We need a support for the small gear motor that swings a launcher's head from side to side. Take the middle of the motor's mounting face as datum, with its shaft pointing up.

The motor hangs below the face. Its body is 10 mm wide in x and 12 mm in y, with a 4 mm boss round the shaft and two M1.6 holes at y = ±4.5. The only fixing points are two plastic posts, 6.6 mm across, whose end faces lie at x = 21, at y = ±9.5 and 8.5 mm below the datum. They take 2.9 mm screws with 5.5 mm heads, driven from the motor's side.

A link pulls and pushes on the shaft 12.7 mm above the datum with up to 18 N, 21° off the y direction. The crank's hub begins 2.9 mm above the datum, and the motor's screw heads are 1.3 mm high. Dry indoor use, 12,000 a year.

The motor's face is horizontal and the posts' faces are vertical, so the simplest support is an angle: one plate on the motor and one leg down to the posts.

Only 2.9 mm is free under the crank's hub. With 1 mm sheet and 1.3 mm screw heads, 0.6 mm remains. The leg's inside lies at x = 20, 15 mm off the motor, so the screw heads have room.

The link's sideways part is 18 × sin 21° = 6.5 N, acting 21 mm above the screws. Across the leg, 28 mm wide less two 3.2 mm holes, that makes 137 / 3.6 = 38 MPa. The 17 N along y acts 21 mm out from the posts, so one screw pulls with 17 × 21 / 19 = 19 N, which bends its half of the leg by a further 19 × 8.5 / 1.8 = 90 MPa. Mild steel carries both. The 28 mm width also leaves 2.9 mm of metal outside each hole.

Galvanised DX51D needs no later coating. It is blanked and pierced in one die, then folded once at 1 mm inside radius. Free corners are rounded 2 mm.

CAD program (build123d, mm):

```python
"""Motor bracket. Its origin is the middle of the motor's face."""

from build123d import *

CLEAR = 3.2
CRANK_AT = (-6, -184)
SWEEP_FACE_Z = 262.5
BRACKET_T, BRACKET_X, BRACKET_HALF, BRACKET_LOW, BRACKET_SCREW_Y, BRACKET_SCREW_Z = 1, 15, 14, 247.5, 9.5, 254
SWEEP_SCREW_X, BRACKET_BEND_R, BRACKET_TIP = 4.5, 1, -9


def outline(*corners):
    """A flat face through corners (x, y) or (x, y, radius)."""
    face = Face(Wire.make_polygon([c[:2] for c in corners]))
    for x, y, r in (c for c in corners if len(c) > 2):
        face = face.fillet_2d(r, [face.vertices().sort_by_distance((x, y, 0))[0]])
    return face


leg, low, screw_z = BRACKET_X - CRANK_AT[0], BRACKET_LOW - SWEEP_FACE_Z, BRACKET_SCREW_Z - SWEEP_FACE_Z
with BuildPart() as bracket:
    with BuildSketch(Plane.XZ):
        add(outline((BRACKET_TIP, 0), (leg - BRACKET_T, 0, BRACKET_BEND_R), (leg - BRACKET_T, low), (leg, low), (leg, BRACKET_T, BRACKET_BEND_R + BRACKET_T), (BRACKET_TIP, BRACKET_T)))
    extrude(amount=BRACKET_HALF, both=True)
    fillet(bracket.edges().filter_by(Axis.Z).group_by(Axis.X)[0] + bracket.edges().filter_by(Axis.X).group_by(Axis.Z)[0], 2)
    with BuildSketch():
        Circle(4.2 / 2)
        with Locations((0, SWEEP_SCREW_X), (0, -SWEEP_SCREW_X)):
            Circle(1.8 / 2)
    extrude(amount=BRACKET_T, mode=Mode.SUBTRACT)
    with BuildSketch(Plane.YZ.offset(leg)):
        with Locations((BRACKET_SCREW_Y, screw_z), (-BRACKET_SCREW_Y, screw_z)):
            Circle(CLEAR / 2)
    extrude(amount=-BRACKET_T, mode=Mode.SUBTRACT)

result = bracket.part
```
